Sideways, a stacker's mast is guided by small thrust pieces, one in the end of each roller stub. There are 2,400 a year, and each must take up the scatter of a welded mast.

Measure from the stub's mounting face. The stub is bored and tapped M12 right through, from 14 mm behind that face. At its free end, 30 mm out, it has a recess 25 mm wide and 7 mm deep. The steel web that the piece slides on is nominally 33 mm out, but may lie 3 mm nearer or farther. The play has to be set to 0.3 mm with the mast assembled, when only the stub's rear opening can be reached. A 12 mm long set screw follows from behind.

A load 50 mm off centre pushes with up to 2.1 kN. Sliding speed is 57 mm/s. The web is bare and lightly greased.

The piece must slide on steel and be adjustable, so I make it a bronze screw with a broad flat head. Phosphor bronze runs on the bare web without scoring it. It is turned from bar in one piece.

The head is 24 mm wide and 6 mm high and sits partly in the 25 mm recess. Its running face is 23 mm across inside the chamfer, so 2.1 kN presses with about 5 MPa. A web nominally 33 mm out may lie at 30 mm. Set to 0.3 mm of play, the running face would then lie at 29.7 mm, which is 0.3 mm below the ends of the stub and its roller, and steel would rub on steel. No shape of the screw cures that, so I ask the mast's designer to widen the gap between its sliding sections from 3 to 4 mm. That puts the web nominally 34 mm out, and costs each roller 1 mm of its 26 mm of tread on the rail. The face then stands at least 0.7 mm proud. At the nominal setting the head has 4.7 mm of room behind it, of which a web 3 mm nearer takes 3 mm, and with the web at its farthest about 14 mm of the shank is still in the thread.

The M12 shank is 22 mm long. At the nominal setting about 17 mm of it is in the thread, and the set screw still fits behind it. A slot 2 mm wide and 2.5 mm deep in the shank's end lets a driver turn it through the stub. A 9.4 mm relief under the head lets the thread run out.

The part in CadQuery (millimetres):

```python
"""Thrust plug. A bronze screw; its head runs on the rail's web, and a driver turns it through the stub.
Z = 0 is the underside of the head, 27.7 mm out from the stub's mounting face when the web is 34 mm out; +Z points to the web."""

import cadquery as cq

PLUG_M = 12
PLUG_L = 22
PLUG_HEAD = (24, 6)
PLUG_RELIEF = (9.4, 3)
PLUG_SLOT = (2, 2.5)
PLUG = [(0, -PLUG_L), (PLUG_M - 2.5, -PLUG_L), (PLUG_M, 1.25 - PLUG_L), (PLUG_M, 0), (PLUG_HEAD[0], 0), (PLUG_HEAD[0], PLUG_HEAD[1] - 0.5), (PLUG_HEAD[0] - 1, PLUG_HEAD[1]), (0, PLUG_HEAD[1])]

(neck, neck_l), (slot, deep) = PLUG_RELIEF, PLUG_SLOT

plug = (
    cq.Workplane("XZ")
    .polyline([(d / 2, z) for d, z in PLUG])
    .close()
    .revolve(360, (0, 0, 0), (0, 1, 0))
)
relief = cq.Workplane("XY").circle(PLUG_M / 2).circle(neck / 2).extrude(-neck_l)
driver_slot = cq.Workplane("XY", origin=(0, 0, -PLUG_L)).rect(slot, 2 * PLUG_M).extrude(deep)

result = plug.cut(relief).cut(driver_slot)
```
